This end cover closes the front of a small stepper motor, carries its front bearing and mounts it on a machine plate. Measure from the seat on the stator, a 42 mm square stack whose four corners are ground to 51.98 mm diameter over the last 1 mm. The bearing, 16 mm across and 5 wide, has its front face at 7.5 mm, and the surfaces that locate it and those corners must be coaxial within 0.02 mm; it brings 41 N sideways and 15 N forward. Winding ends fill an octagonal ring, 25.8 to 35.8 mm across flats, up to 5.2 mm. The plate lies at 10 mm and has a 22 mm centring hole, which needs 2 mm of engagement. Four M3 screws on a 31 mm square come from behind into nuts 5.5 mm across flats and 2.4 high; one screw ends at 9 mm and must fill its nut, and the other three run on to 21 mm as studs for the plate. A 5 mm shaft passes through the middle, and its rotor, 21.8 mm across, stands 0.5 mm out of the stack. We need 100,000 a year for office use.

At 100,000 a year I die-cast it in A380 and machine little beyond the faces that locate something. The side wall is 2.6 mm at the seat and thickens outward, with 1.5° of draft outside and 3° inside.

Four corner lugs reach 0.8 mm over the stack. Their 52 mm register, the seat and the 16 mm H7 pocket are turned in one chucking, which is how the 0.02 mm is kept. The bearing is pushed against a shoulder round the 13 mm opening.

At the front, four 10 mm pads carry the plate, so the mill cuts small faces and not the whole end. The 22 mm pilot stands 2 mm above them, with a shallow stepped recess round it. Hexagonal pockets, 5.65 mm across flats at their floor, keep the nuts from turning. The floor is at 6.2 mm, so a nut ends at 8.6 mm, inside the short screw's reach and below the plate.

The part in build123d (millimetres):

```python
"""Front bell."""

from math import radians, tan
from build123d import *

SIDE, CORNER, CORNER_R = 42, 3.3, 0.6
BELL_H, EDGE_R = 9.5, 0.5
SCREW_PITCH, SCREW_HOLE = 31, 3.4
DRAFT_OUT, DRAFT_IN, DRAFT_PIN = 1.5, 3, 2
STOCK, PARTING = 0.5, -0.1  # cast on every face that is machined (in the two bores, on the diameter before draft); the die parts in the seat's stock
ROOM_FLAT, ROOM_H, ROOM_R, CAST_R = 18.4, 7, 1.5, 0.8  # room for the coil ends
REGISTER_D = 52
LUG_H = 0.8
LUG_GAP = 32.6
BOSS_D, BOSS_GAP = 20.4, 2  # boss round a bearing
LEAD_IN = 0.3
PAD_D, PAD_H = 10, 0.5
POCKET_AF, POCKET_R, POCKET_FLOOR = 5.65, 0.5, 6.2
PILOT_D, PILOT_H, PILOT_CHAMFER = 22, 2, 0.5  # NEMA 17 pilot, h8
OPENING_D, OPENING_CHAMFER = 13, 0.7
RECESS_D, RECESS_DEPTH, RELIEF_D, RELIEF_DEPTH = 27, 0.5, 24, 0.9
HEAD_SEAT = 7
SHEET, SHEETS, END_SHEETS = 0.5, 20, 2
STACK = SHEET * (SHEETS + 2 * END_SHEETS)
POLES = 8
POLE_STEP = 360 / POLES
HALF_L = 5.5
MAGNET_T = 2
SPACER_H = 2
BEARING_D = 16
BEARING_W = 5
ROTOR_L = 2 * HALF_L + MAGNET_T
FRONT_FLOOR = (ROTOR_L - STACK) / 2 + SPACER_H + BEARING_W  # depth of a bearing pocket from the stack
SCREW_PLACES = [Rot(0, 0, 90 * k) * Pos(SCREW_PITCH / 2, SCREW_PITCH / 2) for k in range(4)]
NUT_PLACES = [place * Rot(0, 0, 15) for place in SCREW_PLACES]  # a flat faces the corner


def case_outline():
    with BuildSketch() as outline:
        Rectangle(SIDE, SIDE)
        chamfer(outline.vertices(), CORNER)
        fillet(outline.vertices(), CORNER_R)
    return outline.sketch


def octagon(flat, radius=0):
    with BuildSketch() as outline:
        RegularPolygon(flat, POLES, major_radius=False, rotation=POLE_STEP / 2)
        if radius:
            fillet(outline.vertices(), radius)
    return outline.sketch


def section(*points):
    """Half a section through the axis, from (radius, z) points."""
    with BuildSketch(Plane.XZ) as half:
        Polygon(*points, align=None)
    return half.sketch


def core_pin(d, start, end, draft=DRAFT_IN):
    """Half the section of a die's pin: d across at start, thinner toward end."""
    return section((0, start), (d / 2, start), (d / 2 - abs(end - start) * tan(radians(draft)), end), (0, end))


def round_edge(builder, z):
    """The circle about the axis at that height."""
    return [edge for edge in builder.edges().filter_by(GeomType.CIRCLE) if edge.is_closed and (edge.arc_center - Vector(0, 0, z)).length < 0.01]


def bell_room():
    with BuildPart() as room:
        with BuildSketch(Plane.XY.offset(-STOCK)):
            add(octagon(ROOM_FLAT, ROOM_R))
        extrude(amount=STOCK + ROOM_H, taper=DRAFT_IN)
        revolve(core_pin(BOSS_D + 0.5, ROOM_H, BOSS_GAP), Axis.Z, mode=Mode.SUBTRACT)
        fillet(room.edges().group_by(Axis.Z)[-1], CAST_R)
    return room.part


def bell_block():
    """The outside of a bell, drafted both ways from the parting."""
    with BuildPart() as block:
        for end in (BELL_H, -LUG_H - STOCK):
            with BuildSketch(Plane.XY.offset(PARTING)):
                add(case_outline())
            extrude(amount=end - PARTING, taper=DRAFT_OUT)
    return block.part


def bell_blank(floor):
    """The casting before its front is added: shell, lugs, bearing boss and screw holes."""
    with BuildPart() as bell:
        add(bell_block())
        fillet(bell.edges().group_by(Axis.Z)[-1], EDGE_R)
        with BuildSketch(Plane.XY.offset(-STOCK)):
            Circle(REGISTER_D / 2 - STOCK)
            Rectangle(2 * SIDE, LUG_GAP)
            Rectangle(LUG_GAP, 2 * SIDE)
        extrude(amount=-LUG_H, mode=Mode.SUBTRACT)
        add(bell_room(), mode=Mode.SUBTRACT)
        revolve(core_pin(BEARING_D - STOCK, 0, floor - STOCK, DRAFT_PIN), Axis.Z, mode=Mode.SUBTRACT)
        fillet(round_edge(bell, floor - STOCK), CAST_R)
        with BuildSketch(Plane.XY.offset(HEAD_SEAT)):
            with Locations(SCREW_PLACES):
                Circle(SCREW_HOLE / 2)
        extrude(amount=-BELL_H, taper=-DRAFT_PIN, mode=Mode.SUBTRACT)
    return bell.part


def turned_seats(floor):
    """Lug tops, register, seat and bearing pocket (H7), cut in one chucking."""
    register, pocket, above = REGISTER_D / 2, BEARING_D / 2, -LUG_H - 2 * STOCK
    return section((0, above), (SIDE, above), (SIDE, -LUG_H), (register + LEAD_IN, -LUG_H), (register, LEAD_IN - LUG_H), (register, 0),
                   (pocket + LEAD_IN, 0), (pocket + LEAD_IN, BOSS_GAP), (pocket, BOSS_GAP + LEAD_IN), (pocket, floor), (0, floor))


def front_casting():
    top = BELL_H + PAD_H + PILOT_H + STOCK
    with BuildPart() as bell:
        add(bell_blank(FRONT_FLOOR))
        with BuildSketch(Plane.XY.offset(BELL_H - EDGE_R)):
            with Locations(SCREW_PLACES):
                Circle(PAD_D / 2)
        extrude(amount=EDGE_R + PAD_H + STOCK, taper=DRAFT_OUT)
        with BuildSketch(Plane.XY.offset(POCKET_FLOOR)) as pockets:
            with Locations(NUT_PLACES):
                RegularPolygon(POCKET_AF / 2, 6, major_radius=False)
            fillet(pockets.vertices(), POCKET_R)
        extrude(amount=top - POCKET_FLOOR, taper=-DRAFT_PIN, mode=Mode.SUBTRACT)
        revolve(core_pin(PILOT_D + 2 * STOCK, BELL_H, top, DRAFT_OUT), Axis.Z)
        fillet(round_edge(bell, BELL_H), CAST_R)
        revolve(core_pin(OPENING_D - STOCK, top, BOSS_GAP, DRAFT_PIN), Axis.Z, mode=Mode.SUBTRACT)
    return bell.part


pads = BELL_H + PAD_H
top, opening, pilot = pads + PILOT_H, OPENING_D / 2, PILOT_D / 2
with BuildPart() as bell:
    add(front_casting())
    revolve(turned_seats(FRONT_FLOOR), Axis.Z, mode=Mode.SUBTRACT)
    revolve(section((0, FRONT_FLOOR), (opening + LEAD_IN, FRONT_FLOOR), (opening, FRONT_FLOOR + LEAD_IN),
                    (opening, top - OPENING_CHAMFER), (opening + OPENING_CHAMFER, top), (pilot - PILOT_CHAMFER, top),
                    (pilot, top - PILOT_CHAMFER), (pilot, BELL_H - RELIEF_DEPTH), (RELIEF_D / 2, BELL_H - RELIEF_DEPTH),
                    (RELIEF_D / 2, BELL_H - RECESS_DEPTH), (RECESS_D / 2, BELL_H - RECESS_DEPTH), (RECESS_D / 2, pads),
                    (SIDE, pads), (SIDE, top + 1), (0, top + 1)), Axis.Z, mode=Mode.SUBTRACT)

result = bell.part
```
